The operator of a small backhoe stands and sits with his boots on a deck, right behind the swinging arm. A guard along the front of the deck must keep his left boot from sliding off toward the arm.

Datum: deck top, at the foot of the console's left side, on the deck's front edge.

- The front edge runs 94 mm straight outward, turns through a 62 mm radius, which ends 156 mm out, and carries on toward the tractor.
- The console's side is upright 3.4 mm sheet and can be welded to.
- Cover at least 200 mm of height beside the console.
- Operators climb on from the outer side, so stay below 60 mm there.
- Leave no sharp free corner at the outer front.
- It takes kicks, mud and rain.
- 400 a year.

I cut this guard from 10 gauge (3.42 mm) S235 sheet, because it only meets boots and has two welded edges to hold it, the foot on the deck and the end against the console.

It follows the deck's edge: straight out from the console, round a 60 mm radius and 8 mm further along the side. The bend takes the free corner away from the front, and it stiffens the low outer end. But the sheet still ends about 70 mm back along the side, where operators climb on, and a square top corner there, 51 mm above the deck, could cut a shin or a hand. So that corner is rounded to an 8 mm radius in the blank. One large radius can be formed without a special die.

The top edge falls in a straight slope, from 222 mm at the console to 51 mm where the bend ends, and the rounded corner takes up the last 8 mm. That covers the shin on the inside and leaves a low sill to step over. Three slanting slots, 84 by 13 mm, lie nearly parallel to the slope. All of it is one laser-cut blank with one bend, then welded and painted.

CAD program (FreeCAD, mm):

```python
"""Near toe guard, on the operator's left: the far one, mirrored.

Origin: deck top, on the arm's swing axis; x toward the tractor, y to the operator's right, z up.
The brief's datum is at x = 140, y = -157.
"""

import math

import FreeCAD as App
import Part
from FreeCAD import Vector

GA10 = 3.42
T10 = 9.53
MID_X, FRAME_GAP = 189, 46  # frame sizes that put the guard's inner face at x = 143
FRONT_X = MID_X - FRAME_GAP - T10
CONSOLE_W = 157


def make_far_toe_guard():
    x, y, r, high, slope = FRONT_X + T10, 310, 60, 222, 1.12
    bend_y = y - r
    bend_high = high - slope * (bend_y - CONSOLE_W)
    toe_high = high - slope * (y - CONSOLE_W)

    # flat side, under the raked top edge
    side = Part.Face(
        Part.makePolygon(
            [
                Vector(x, CONSOLE_W, 0),
                Vector(x, bend_y, 0),
                Vector(x, bend_y, bend_high),
                Vector(x, CONSOLE_W, high),
                Vector(x, CONSOLE_W, 0),
            ]
        )
    ).extrude(Vector(-GA10, 0, 0))

    # bend: the raked inner face, thickened square to itself
    up = Vector(0, 0, 1)
    axis = Vector(x + r, bend_y, 0)
    bend = Part.makeCylinder(r + GA10, high, axis, up, 90)
    bend = bend.cut(Part.makeCylinder(r, high, axis))
    bend.rotate(axis, up, 90)

    # its top edge stays level across the thickness, so each radius has its own ellipse
    centre = Vector(x + r, bend_y, bend_high)
    rims = []
    for radius in (r - 5, r + GA10 + 5):
        ellipse = Part.Ellipse(
            centre + Vector(0, radius, -slope * r),
            centre + Vector(-radius, 0, 0),
            centre,
        )
        rims.append(ellipse.toShape(-0.1, math.pi / 2 + 0.1))
    above = Part.makeRuledSurface(rims[0], rims[1]).extrude(Vector(0, 0, high))
    bend = bend.cut(above)

    # short return across the toe, its free top corner rounded over the whole 8 mm
    p1 = Vector(x + r, y, 0)
    p2 = p1 + Vector(8, 0, 0)
    p3 = p1 + Vector(8, 0, toe_high - 8)
    p4 = p1 + Vector(8 * 0.5**0.5, 0, toe_high - 8 + 8 * 0.5**0.5)
    p5 = p1 + Vector(0, 0, toe_high)
    toe = Part.Face(
        Part.Wire(
            [
                Part.LineSegment(p1, p2).toShape(),
                Part.LineSegment(p2, p3).toShape(),
                Part.Arc(p3, p4, p5).toShape(),
                Part.LineSegment(p5, p1).toShape(),
            ]
        )
    ).extrude(Vector(0, GA10, 0))

    # one slot about the origin, then a copy at each place
    a, b, back = (84 - 13) / 2, 13 / 2, -2 * GA10
    slot = Part.Face(
        Part.Wire(
            [
                Part.LineSegment(Vector(back, -a, -b), Vector(back, a, -b)).toShape(),
                Part.Arc(Vector(back, a, -b), Vector(back, a + b, 0), Vector(back, a, b)).toShape(),
                Part.LineSegment(Vector(back, a, b), Vector(back, -a, b)).toShape(),
                Part.Arc(Vector(back, -a, b), Vector(back, -a - b, 0), Vector(back, -a, -b)).toShape(),
            ]
        )
    ).extrude(Vector(4 * GA10, 0, 0))
    slot.rotate(Vector(0, 0, 0), Vector(1, 0, 0), -46)
    slots = [slot.translated(Vector(x, 200, 51 + 33 * k)) for k in range(3)]

    return side.multiFuse([bend, toe]).cut(slots).removeSplitter()


result = make_far_toe_guard().mirror(Vector(0, 0, 0), Vector(0, 1, 0))
Part.show(result)
```
